- Backbone of a powered hand: holds four finger drives, a control board and shells on the wrist plate.
- Datum: centre of the plate's top face; x to the little finger, y to the back, z to the fingertips (mm).
- Knuckles (x, z): (-24.5, 75), (-6, 77), (12.5, 74.5), (31, 70.5), fanned -2.5°, 1°, 5°, 7.5°. Flat backs of the drives at y 7.3, 9.8, 8.3, 5.8.
- Each drive is 7 wide, and 10.6 wide from 28 to 40 below its knuckle, with a 12 mm motor 36 to 62 below the knuckle and M2 threads 17 and 25 below it. Above the knuckle the finger is up to 13.8 wide.
- Plate: M3 screws at (±4.5, 13.8), M4 at (-11, 5.9), 2 mm dowels at (-8.6, 10) and (-1.5, 9.2).
- Board: 46 x 43, front at y 12.6, centred on x 1, z 42.5, with M1.6 screws at (x, z) (-19.3, 34), (21.3, 34), (-15, 61), (20.5, 61). Leads of the motors and the wrist cross to it from the front.
- Palm shell: M2 screws from the front at (x, z) (-14.8, 51), (19.3, 47).
- Back shell: an M2 screw from behind at (x, z) (0, 4), and M1.6 screws from the front, through this part, at (2.8, 74), (2.5, 67), (-29.7, 66.5), (35.2, 62.5).
- Thumb's swing motor: 12 mm, lying across the front of the foot, its axis at z 6.2 from (x, y) (-8, -6.9) to (19, 7.5). A screw of its bracket at (-14.4, 1) stands 3.5 above the plate.
- Loads: 300 N pull along z; 50 N backwards at z 149.
- Indoors; 500 a year.

All four drives must keep their places relative to each other and to the wrist, so I make one piece, milled from 7075-T6 and anodised.

Each drive lies in a cradle 7.08 mm wide that widens to 12.6 mm for its motor. M2 screws come from behind with their heads sunk, gripping 1.8 mm of floor. The middle finger's floor is the thinnest under these screws, at 2 mm. A narrow rim along the outer edge of the index finger's cradle is thinner, at 1.2 mm. The board's two lower screw holes, drilled 5.1 mm deep with their points, end at y 7.5. That leaves 1.7 mm of floor behind the little finger's motor, but only 0.2 mm behind the index finger's. The drill may break through there; it does no harm once deburred, as the motor lies 1.3 mm off the floor.

The backward push gives 50 × 0.149 = 7.5 N m at the foot. The heel's back edge is at y 16.8, so the M4 screw in the toe has a 10.9 mm arm and takes about 690 N. The two M3 screws hold the heel.

Two slots, 4.4 mm wide, let leads and plugs through. The board stands on four small bosses on the back.

The model, in build123d:

```python
"""Chassis. Here z counts from 15 mm below the plate's top face, so that face lies at z 15."""

import math
from build123d import *

PITCH = {1.6: 0.35, 2: 0.4, 2.5: 0.45, 3: 0.5, 3.5: 25.4 / 32, 4: 0.7, 8: 0.5}  # 3.5 is 6-32 UNC
SINK = {1.6: 3.6, 2: 4.4, 2.5: 5.5, 3: 6.3}  # ISO 15065
WELL = {1.6: 4.2, 2: 6.2}
RUN = 0.04
PLATFORM_Z = 15
WRIST_SCREW = (4.5, 13.8)
CHASSIS_DOWELS = [(-8.6, 10), (-1.5, 9.2)]
DOWEL_OUT = 2.2
SHELL_SCREWS, BACK_SCREW = [(-14.8, 66), (19.3, 62)], (0, 19)
DECK_Y, DECK_STEP_Y, DECK_SCALLOP_D, EAR_Y, CHASSIS_BACK = 2.5, 6, 6.4, (-0.5, 8.5), 11.8
DECK_SCREWS = [(2.8, DECK_STEP_Y, 89), (2.5, DECK_Y, 82), (-29.7, EAR_Y[0], 81.5), (35.2, EAR_Y[0], 77.5)]
CHASSIS = [(-16, PLATFORM_Z), (8.5, PLATFORM_Z), (8.5, 25, 2.2), (19, 30), (29, 43), (32.3, 58), (34, 72, 2.2), (36.9, 74), (37, 80.5), (26, 86),
           (24, 90), (3, 93.5), (-18, 92.5), (-20, 88), (-31.5, 84.5), (-31.5, 78), (-28.7, 75, 2.2), (-28.1, 62), (-26, 42), (-16, 33, 2.2)]
FOOT_HALF, FOOT_Y, FOOT_TOP, WAIST_Z = 8.5, (7, 16.8), 23, 27
FOOT_RELIEF, WAIST_PAD_Y, WAIST_PAD_Z = (2, 9.8), 13.4, (20, 34)  # room for the swing motor, and the pad that makes up for it
TOE_X, TOE_SCREW_AT = (-14.4, -7.6), (-11, 5.9)  # the toe's screw stands 10.9 before the heel, and takes a push on the palm
TOE_SCREW = (4, 16)
TOE_RELIEF = (5.2, 4)  # over the swing bracket's leg and its screw
LEAD_SLOTS, LEAD_SLOT_W = [(-7, 30.3, 12.4), (7.2, 29.6, 9)], 4.4  # x, z, length: the plugs pass through them
BOARD_AT = (1, 12.6, 57.5)
BOARD_HOLES = [(20.3, -8.5), (-20.3, -8.5), (16, 18.5), (-19.5, 18.5)]
FINGERS = {"index": ((-24.5, 4, 90), -2.5, 33.5), "middle": ((-6, 6.5, 92), 1, 39),
           "ring": ((12.5, 5, 89.5), 5, 33.5), "little": ((31, 2.5, 85.5), 7.5, 30)}
PIN_D = 2
HOUSING_HALF = 3.5
HOUSING_F = (-3.3, 7)
BLOCK_TOP = -28.2
BEARING_TOP = -30.2
SEAT_SCREWS, SEAT_GRIP = (-17, -25), 1.8
MOTOR_D, MOTOR_LEN, SEAT_DEPTH = 12, {"finger": 26.5, "thumb": 26.5, "swing": 30.5}, {"finger": 5.4, "thumb": 8.85, "swing": 6.55}
MOTOR_FACE = BEARING_TOP - SEAT_DEPTH["finger"]
SWING_AT, SWING_HEADING = (-13, -22), 28
BRACKET_SCREWS = [(9.6, 21), (15, 0.3)]
KNUCKLES = {name: Pos(at) * Rot(0, fan, 0) for name, (at, fan, _) in FINGERS.items()}
SWING = Pos(*SWING_AT) * Rot(0, 0, SWING_HEADING)
BOARD = Location(Plane(BOARD_AT, x_dir=(-1, 0, 0), z_dir=(0, 1, 0)))
CUT = Mode.SUBTRACT


def point(place, *at):
    return (place * Pos(*at)).position


def polar(r, angle, origin=(0, 0)):
    return origin[0] + r * math.cos(math.radians(angle)), origin[1] + r * math.sin(math.radians(angle))


def heading(a, b):
    return math.degrees(math.atan2(b[1] - a[1], b[0] - a[0]))


def outline(corners):
    """A polygon; a third number rounds that corner."""
    flat = [c[:2] for c in corners]
    turning = sum(a[0] * b[1] - a[1] * b[0] for a, b in zip(flat, flat[1:] + flat[:1]))
    with BuildSketch() as sketch:
        Polygon(*(flat if turning > 0 else flat[::-1]), align=None)
        for x, y, r in (c for c in corners if len(c) == 3):
            fillet(sketch.vertices().sort_by_distance((x, y, 0))[0], r)
    return sketch.sketch


def rect(x0, x1, y0, y1, r=0):
    return outline([(x, y, r) if r else (x, y) for x, y in ((x0, y0), (x1, y0), (x1, y1), (x0, y1))])


def disc(at, r):
    with BuildSketch() as sketch:
        with Locations(at):
            Circle(r)
    return sketch.sketch


def strap(a, ra, b, rb):
    """Two eyes and the tangents between them."""
    way, spread = heading(a, b), math.degrees(math.acos((ra - rb) / math.dist(a, b)))
    a1, a2, b1, b2 = (polar(r, way + s * spread, c) for c, r in ((a, ra), (b, rb)) for s in (1, -1))
    with BuildSketch() as sketch:
        with BuildLine():
            ThreePointArc(a1, polar(-ra, way, a), a2)
            Line(a2, b2)
            ThreePointArc(b2, polar(rb, way, b), b1)
            Line(b1, a1)
        make_face()
    return sketch.sketch


def along_y(sketch, y0, y1, mode=Mode.ADD):
    extrude(Plane.XZ.offset(-y0) * sketch, y1 - y0, dir=(0, 1, 0), mode=mode)


def hole(at, way, d, depth, sink=0, tip=False):
    """A hole from a face, with a 90 degree countersink and the drill's point if asked."""
    mouth = Plane(at, z_dir=way)
    add(Solid.make_cylinder(d / 2, depth, mouth), mode=CUT)
    if tip:
        add(Solid.make_cone(d / 2, 0, d / 2 * math.tan(math.radians(31)), mouth.offset(depth)), mode=CUT)
    if sink:
        add(Solid.make_cone(sink / 2, d / 2, (sink - d) / 2, mouth), mode=CUT)


def tapped(at, way, d, depth):
    """A blind thread, drilled two pitches deeper."""
    hole(at, way, d - PITCH[d], depth + 2 * PITCH[d], tip=True)
    hole(at, way, d, depth)


def sunk(at, way, d, depth, well=0):
    """Clearance and seat for an ISO 7046 screw, if need be at the foot of a well that takes the countersink."""
    hole(at, way, d + 0.2, depth, sink=SINK[d])
    hole(at, -Vector(way), WELL[d] if well else SINK[d], well or 1)


def in_cradle(name, sketch):
    """A sketch drawn about a finger's knuckle, laid on the chassis."""
    (x, _, z), fan, _ = FINGERS[name]
    return Pos(x, z) * Rot(0, 0, -fan) * sketch


def seat_screws():
    return [point(place, 0, SEAT_GRIP - HOUSING_F[0], u) for place in KNUCKLES.values() for u in SEAT_SCREWS]


def lead_slots():
    """The ends of the slots in which the leads of wrist, middle and ring finger pass the chassis."""
    return [[(x + side * (length - LEAD_SLOT_W) / 2, z) for side in (-1, 1)] for x, z, length in LEAD_SLOTS]


with BuildPart() as chassis:
    along_y(outline(CHASSIS), EAR_Y[0], WAIST_PAD_Y)
    for span in ((0, WAIST_PAD_Z[0]), (WAIST_PAD_Z[1], 99)):
        along_y(rect(-40, 45, *span), CHASSIS_BACK, WAIST_PAD_Y, CUT)
    along_y(outline([(-40, 0), (45, 0), (45, 70), (30, 70), (30, 99), (-24, 99), (-24, 73), (-40, 73)]), EAR_Y[0], DECK_Y, CUT)
    along_y(outline([(-24, 85), (3, 87.5), (30, 81), (30, 99), (-24, 99)]), DECK_Y, DECK_STEP_Y, CUT)
    hole(DECK_SCREWS[0], (0, -1, 0), DECK_SCALLOP_D, DECK_STEP_Y - DECK_Y)
    along_y(rect(-40, 45, 0, WAIST_Z), DECK_Y, FOOT_Y[0], CUT)
    along_y(rect(FOOT_RELIEF[0], 45, 0, WAIST_Z + 3), DECK_Y, FOOT_RELIEF[1], CUT)
    along_y(rect(-FOOT_HALF, FOOT_HALF, PLATFORM_Z, FOOT_TOP), CHASSIS_BACK, FOOT_Y[1])
    for name, ((_, y, _), _, _) in FINGERS.items():
        floor, half, wide, tail = y - HOUSING_F[0], HOUSING_HALF + RUN, MOTOR_D / 2 + 0.3, MOTOR_FACE - MOTOR_LEN["finger"]
        for room in (rect(-half, half, BLOCK_TOP, 0), rect(-wide, wide, tail - 8, BLOCK_TOP + 2.6, 2.1), rect(-7, 7, -5, 15, 1.6)):
            along_y(in_cradle(name, room), EAR_Y[0], floor, CUT)
        along_y(in_cradle(name, rect(-7, 7, 0, 15, 1.6)), floor, CHASSIS_BACK, CUT)
    along_y(rect(*TOE_X, PLATFORM_Z, WAIST_Z), DECK_Y, CHASSIS_BACK)
    hole((*TOE_SCREW_AT, PLATFORM_Z), (0, 0, 1), TOE_SCREW[0], WAIST_Z - PLATFORM_Z)
    hole(point(SWING, *BRACKET_SCREWS[0], PLATFORM_Z), (0, 0, 1), *TOE_RELIEF)
    for x0, x1 in ((-45, -27.4), (32.9, 45)):
        along_y(rect(x0, x1, 50, 99), EAR_Y[1], CHASSIS_BACK, CUT)
    for at in (point(BOARD, *at) for at in BOARD_HOLES):
        along_y(disc((at.X, at.Z), 1.8), CHASSIS_BACK, at.Y)
        tapped(at, (0, -1, 0), 1.6, 4)
    for at in DECK_SCREWS:
        sunk(at, (0, 1, 0), 1.6, 13)
    for at in seat_screws():
        sunk(at, (0, -1, 0), 2, 3, well=5)
    for x, z in SHELL_SCREWS:
        tapped((x, DECK_Y, z), (0, 1, 0), 2, 6.5)
    tapped((BACK_SCREW[0], FOOT_Y[1], BACK_SCREW[1]), (0, -1, 0), 2, 5.5)
    for side in (-1, 1):
        tapped((side * WRIST_SCREW[0], WRIST_SCREW[1], PLATFORM_Z), (0, 0, 1), 3, 5)
    for at in CHASSIS_DOWELS:
        hole((*at, PLATFORM_Z), (0, 0, 1), PIN_D + RUN, DOWEL_OUT + 0.5)
    for a, b in lead_slots():
        along_y(strap(a, LEAD_SLOT_W / 2, b, LEAD_SLOT_W / 2), DECK_Y, WAIST_PAD_Y, CUT)

result = chassis.part
```
